An air nozzle sticks out from a 2 mm cabinet wall and slides up and down in a slot. Design the stiffener that stands behind the wall on each side of that slot. Heights are measured down from the underside of the cabinet's roof.
- Wall and roof are one folded stainless sheet, with an inner bend radius of 2 mm.
- The nozzle is clamped anywhere from 138 to 243 mm down.
- Its slider behind the wall reaches 15 mm to each side of the slot's centre line, and sweeps from 21 to 372 mm down.
- A blower's flange begins 27 mm from the centre line.
- A motor lies 50 mm behind the wall, and an electrics plate begins 427 mm down.
- Load: a hand leaning with 100 N on the nozzle's end, 410 mm in front of the wall, shared by two stiffeners.
- Dry cabinet air. Quantity: 80 a year.

A 2 mm wall with a slot in it can't take a 41 N m moment without flexing, so a flat rib stands on edge along each side of the slot. It is laser cut from 4 mm stainless 304 and stitch welded to wall and roof.

At 4 mm it fits in the 12 mm between slider and blower flange. It is 25 mm deep, half the room in front of the motor. Each rib takes half the moment: 100 × 410 / 2 = 20,500 N mm, over a section modulus of 4 × 25² / 6 = 417 mm³, is 49 MPa even without help from the sheet.

The rib is 416 mm long, so it starts at the roof and runs past the slider's lowest point. Over the last 50 mm it tapers to 4 mm, which hands the load to the sheet gradually. The top corner is cut off by 4 mm to clear the bend.

CAD program (FreeCAD, mm):

```python
"""Nozzle rib."""

import FreeCAD as App
import Part
from FreeCAD import Vector

SHEET = 2
RIB_DEPTH = 25
NOZZLE_RIB = (4, 416, 19)


def make_wall_rib(t, length):
    """Hangs from the roof behind the wall, and takes a hand's weight on the nozzle. Its middle, y = 0, stands 19 mm from the slot's centre line."""
    points = [(0, -2 * SHEET), (-2 * SHEET, 0), (-RIB_DEPTH, 0), (-RIB_DEPTH, 2 * RIB_DEPTH - length), (-2 * SHEET, -length), (0, -length)]
    profile = Part.makePolygon([Vector(x, -t / 2, z) for x, z in points + points[:1]])
    rib = Part.Face(profile).extrude(Vector(0, t, 0))
    corner = Vector(-RIB_DEPTH, 0, 2 * RIB_DEPTH - length)
    return rib.makeFillet(10, [e for e in rib.Edges if e.CenterOfMass.distanceToPoint(corner) < 0.01])


result = make_wall_rib(*NOZZLE_RIB[:2])
Part.show(result)
```
